Needed: 8,000 pins a year for the wheel suspension of an indoor robot. The same pin serves as the arm's pivot and as the lower joint of its damper.

- It passes through two cheeks of an aluminium arm, 46 mm over their outsides, with reamed 10 mm bores.
- Between the cheeks it runs in two plain bushes of 10 mm bore, or in a damper's eye. The arm swings 8 degrees each way.
- Worst load: 530 N from one cheek, 7.6 mm from the middle of the nearest bush.
- At the damper's joint a wheel turns 4.5 mm from the arm's outboard face. The inboard side is open. The wheel drops out downward after the four screws of its shaft clamp.
- It must come out with hand tools for service.
- Floors are mopped, so it gets damp.

A wheel 4.5 mm away rules out a nut on the outboard side, and leaves no room to push on a clip. The pin has a flat head there, 15 mm across and 2.5 mm thick, which leaves 2 mm free, and still 1.45 mm when the pin floats outward as far as its clip lets it. On the open side a standard DIN 6799 clip snaps into a groove of 8 mm diameter, and it comes off with a screwdriver. The pin then draws out 50 mm toward its head's side, so at the damper's joint the wheel must come off first, with a hex key.

The grip between head and groove is 46.5 mm, so the arm's 46 mm never jams. The shank is 9.95 mm, which slides into the reamed bores with little play.

Bending is 530 × 7.6 = 4.0 N m. On a 9.95 mm shank (97 mm³) that gives 42 MPa, so strength leaves me free to choose for damp and machining. Stainless 303 resists mop water and turns cleanly from bar in one chucking, head, groove and chamfers included, with no plating to change the fit.

CAD program (CadQuery, mm):

```python
"""Pivot pin."""

import cadquery as cq

ARM = (46, 25)
PLAY = 0.5
PIN_D, PIN_PLAY, PIN_HEAD, PIN_GROOVE, PIN_TIP = 10, 0.05, (15, 2.5), (8, 1.05), 2.5  # groove for a DIN 6799 clip
PIVOT_GRIP = ARM[0] + PLAY
grip = PIVOT_GRIP

groove = (
    cq.Workplane("XY", origin=(0, 0, -grip))
    .circle(PIN_D)
    .circle(PIN_GROOVE[0] / 2)
    .extrude(-PIN_GROOVE[1])
)

result = (
    cq.Workplane("XY")
    .circle(PIN_HEAD[0] / 2)
    .extrude(PIN_HEAD[1])
    .faces("<Z")
    .workplane()
    .circle((PIN_D - PIN_PLAY) / 2)
    .extrude(grip + PIN_GROOVE[1] + PIN_TIP)
    .faces("<Z or >Z")
    .edges()
    .chamfer(0.5)
    .cut(groove)
)
```
